We need the member that closes the back of a drone's outer wing and carries the aileron's hinges. 80 a year.

Datum: the middle of the hinge line, x outboard along it.

- The wing skins' inner faces lie 9 mm below and 11 mm above the hinge line at the root, about 8.5 and 9 mm at x = 0, and 8 and 7 mm at the tip.
- The root rib's face is at x = -1,196 and the tip cap's plug begins at x = 607.
- Four nylon hinge stems, 4 mm in diameter, stand on the hinge line at x = ±160 and ±480. They reach 18 mm ahead of it.
- Keep everything at least 2.5 mm ahead of the hinge line, so that the aileron can swing. Ribs and foam ahead will be cut to suit.

A stalled servo pushes or pulls with 92 N along the stems, mostly on the middle two hinges. Air load adds about 7 N a hinge. The wing sees rain and salt air.

The part is a long, shallow web between two skins, with light loads: about 50 N at a middle hinge. Birch plywood 4 mm thick suits it. It bonds well to skins and ribs, and a laser cuts outline and holes in one go without a tool. Left bare it would swell and rot, because rain reaches its rear face through the aileron's gap. So it is exterior-grade plywood, with both faces and the ends sealed with two coats of thin epoxy before it is fitted; glue seals the long edges and the holes. Sanding first takes about 0.1 mm off each face, which the coats put back, so the web stays 4 mm thick. The holes are plugged while it is coated, and the front face is roughened again where ribs are glued to it.

At its rear face the web follows the space between the skins, less a 0.1 mm glue line, so it tapers from about 20 mm high at the root to 15 mm at the tip. Its edges are cut square while the skins spread ahead, so at the front face the glue line opens to about 0.4 mm below and up to 1.1 mm above. Thickened epoxy fills that. It is 1.8 m long. It starts at the root rib and stops about 3 mm short of the tip cap's plug.

Its rear face lies 2.5 mm ahead of the hinge line, the nearest that the aileron allows. Four 4.1 mm holes take the hinge stems with room for glue. Each stem runs through the full 4 mm and on into the wing, so the web locates the hinge. The push runs along the stem, so the glue in the hole passes it to the wood: 50 N over π × 4 × 4 = 50 mm² is 1 MPa. Epoxy grips smooth nylon poorly, so roughen the stems first.

The part in FreeCAD (millimetres):

```python
"""Wing hinge spar, drawn from the middle of its thickness, which lies 4.5 mm ahead of the hinge line; x runs outboard and y aft."""

import math
import FreeCAD as App
import Part
from FreeCAD import Vector

BOND = 0.1  # glue line
PLY = 4  # exterior-grade birch, with its epoxy coats
SIDES = (1, -1)
WING_Z, CAMBER, SKIN = 457, 0.035, 1
JOINT_X = 575
TIP_X = 2400
ROOT_FOIL, TIP_FOIL = (-105, 280, 0.18), (-58, 150, 0.15)  # leading edge, chord, thickness
RIB_X = (580.5, 1055.5, 2316)
WING_RIB = 9
FLAP_CHORD, HINGE_GAP, HINGE_D = 50, 2.5, 4
AILERON_X = 1780
AILERON_RISE = 5
AILERON_HINGES = (-480, -160, 160, 480)
HINGE_HOLE = HINGE_D + 0.1


def curve(points):
    spline = Part.BSplineCurve()
    spline.interpolate(Points=points, Parameters=[float(k) for k in range(len(points))])
    return spline.toShape()


def foil_side(foil, x, side, swell):
    """Points on the upper (1) or lower (-1) side of a NACA four-digit section, swell outside the skin's inner face."""
    front, chord, thick = foil[0] + SKIN, foil[1] - 2 * SKIN, foil[2]

    def at(root):
        u = root * root
        half = 5 * thick * (0.2969 * root - 0.126 * u - 0.3516 * u ** 2 + 0.2843 * u ** 3 - 0.1036 * u ** 4)
        return Vector(x, front + chord * u, chord * (4 * CAMBER * u * (1 - u) + side * half))

    points = []
    for root in (k / 20 for k in range(21)):
        way = at(root + 1e-4) - at(root - 1e-4)
        way.normalize()
        points.append(at(root) + Vector(0, -way.z, way.y) * (side * swell))
    points[-1] = at(1) + Vector(0, swell / thick, 0)
    return points


def foil_wire(foil, x, swell):
    return Part.Wire([curve(foil_side(foil, x, side, swell)) for side in SIDES])


def hinge_y(x):
    """The outer panel is ruled: its trailing edge runs straight from joint to tip."""
    share = (x - JOINT_X) / (TIP_X - JOINT_X)
    root, tip = sum(ROOT_FOIL[:2]), sum(TIP_FOIL[:2])
    return root + (tip - root) * share - FLAP_CHORD


HINGE_SWEEP = math.degrees(math.atan2(hinge_y(TIP_X) - hinge_y(JOINT_X), TIP_X - JOINT_X))
AILERON_AT = App.Placement(
    Vector(AILERON_X, hinge_y(AILERON_X), WING_Z + AILERON_RISE),
    App.Rotation(Vector(0, 0, 1), HINGE_SWEEP),
)


def panel_core(swell):
    """The left outer wing as a solid, seen from its aileron's hinge."""
    wing = Part.makeLoft([foil_wire(ROOT_FOIL, JOINT_X, swell), foil_wire(TIP_FOIL, TIP_X, swell)], True, True)
    wing.Placement = AILERON_AT.inverse() * App.Placement(Vector(0, 0, WING_Z), App.Rotation())
    return wing


inboard = RIB_X[0] + WING_RIB / 2 - AILERON_X - 0.7
outboard = TIP_X - 16 - AILERON_X
sheet = Part.Face(Part.makePolygon([
    Vector(inboard, -HINGE_GAP, -100),
    Vector(outboard, -HINGE_GAP, -100),
    Vector(outboard, -HINGE_GAP, 100),
    Vector(inboard, -HINGE_GAP, 100),
    Vector(inboard, -HINGE_GAP, -100),
]))
face = sheet.common(panel_core(-BOND)).Faces[0].translated(Vector(0, HINGE_GAP, 0))

spar = face.extrude(Vector(0, PLY / 2, 0)).fuse(face.extrude(Vector(0, -PLY / 2, 0))).removeSplitter()
holes = [
    Part.makeCylinder(HINGE_HOLE / 2, 2 * PLY, Vector(x, -PLY, 0), Vector(0, 1, 0))
    for x in AILERON_HINGES
]
spar = spar.cut(holes)

result = spar
Part.show(result)
```
